Where the cable leaves a miniature actuator, this part must keep a pull on it away from the soldered joints. Datum: the face of the outlet and the cable's axis.

- Outlet: an M3.5 x 0.35 thread, 2.6 mm deep, in an aluminium housing; the hole goes on to 4.5 mm. From 1.5 mm in, its underside is open to the housing's wiring bay.
- Cable: 2.3 mm across. It must pass freely and not be cut at the exit.
- A ferrule, 2.9 mm across and 1.2 mm long, is crimped on the jacket inside the hole. It must not be drawn out.
- Below the outlet a flat cover lies 2.4 mm from the cable's axis; stay clear of it. It is fitted after this part, so the spanner has room.
- Pull: 20 N.
- It is fitted with a spanner, after the cable is in place.
- Dry rooms, frequent handling. 1,500 a year.

The ferrule needs something to lean on that can be fitted behind it, so I make a threaded bush. Its 2.4 mm bore gives the cable 0.05 mm a side and stops the 2.9 mm ferrule.

It reaches 2 mm into the outlet, which leaves 2.5 mm of hole for the ferrule. The front 1.1 mm is threaded, about three turns. Its innermost 0.5 mm lies where the outlet is open below and finds thread on only some 230 degrees, but 20 N shear what is left with about 3 MPa. Behind it a neck of 3.05 mm, 0.9 mm long, gives the threading tool room to run out, so the head seats. The neck's wall is only 0.33 mm. The pull doesn't load it, as it goes from the ferrule through the thread into the housing, but tightening does: 0.1 N m stretch it with some 140 N, or 51 MPa, and with the twist that makes about 70 MPa, against a yield of over 200. So I tighten it to 0.1 N m.

The head is 4 mm across and 0.8 mm high, and clears the cover by 0.4 mm. Two flats, 3.3 mm apart, take the spanner. They start 0.2 mm up and leave a full round rim on the housing. The mouth is eased by 0.15 mm for the jacket. I turn it from 303 stainless and passivate it, so that it stands handling.

The model, in CadQuery:

```python
"""Cable gland. A threaded bush with two flats and an eased mouth. Its head stands on z = 0."""

import cadquery as cq

LEAD_IN, FINE_LEAD = 0.3, 0.15  # lead-in chamfers; the fine one is for walls under 0.6
OUTLET_D = 3.5
GLAND_D, GLAND_HIGH, GLAND_FLATS, GLAND_RIM = 4, 0.8, 3.3, 0.2
GLAND_L, GLAND_BORE, GLAND_NECK_D, GLAND_NECK_L = 2, 2.4, 3.05, 0.9


def half_section(points):
    """The sketch of a turned piece from its (diameter, z) corners."""
    return cq.Workplane("XZ").polyline([(d / 2, z) for d, z in points]).close()


def two_flats(across, length):
    """What a mill takes off a round, from z = 0 up, to leave two flats for a spanner."""
    return cq.Workplane("XY").pushPoints([(-across, 0), (across, 0)]).rect(across, 2 * across).extrude(length)


def gland_corners():
    return [(OUTLET_D - 2 * FINE_LEAD, -GLAND_L), (OUTLET_D, FINE_LEAD - GLAND_L), (OUTLET_D, -GLAND_NECK_L), (GLAND_NECK_D, -GLAND_NECK_L), (GLAND_NECK_D, 0),
            (GLAND_D, 0), (GLAND_D, GLAND_HIGH - LEAD_IN), (GLAND_D - 2 * LEAD_IN, GLAND_HIGH)]


gland = (
    half_section([(GLAND_BORE, -GLAND_L), *gland_corners(), (GLAND_BORE + 2 * FINE_LEAD, GLAND_HIGH), (GLAND_BORE, GLAND_HIGH - FINE_LEAD)])
    .revolve(360, (0, 0, 0), (0, 1, 0))
    .cut(two_flats(GLAND_FLATS, GLAND_HIGH).translate((0, 0, GLAND_RIM)))
)

result = gland
```
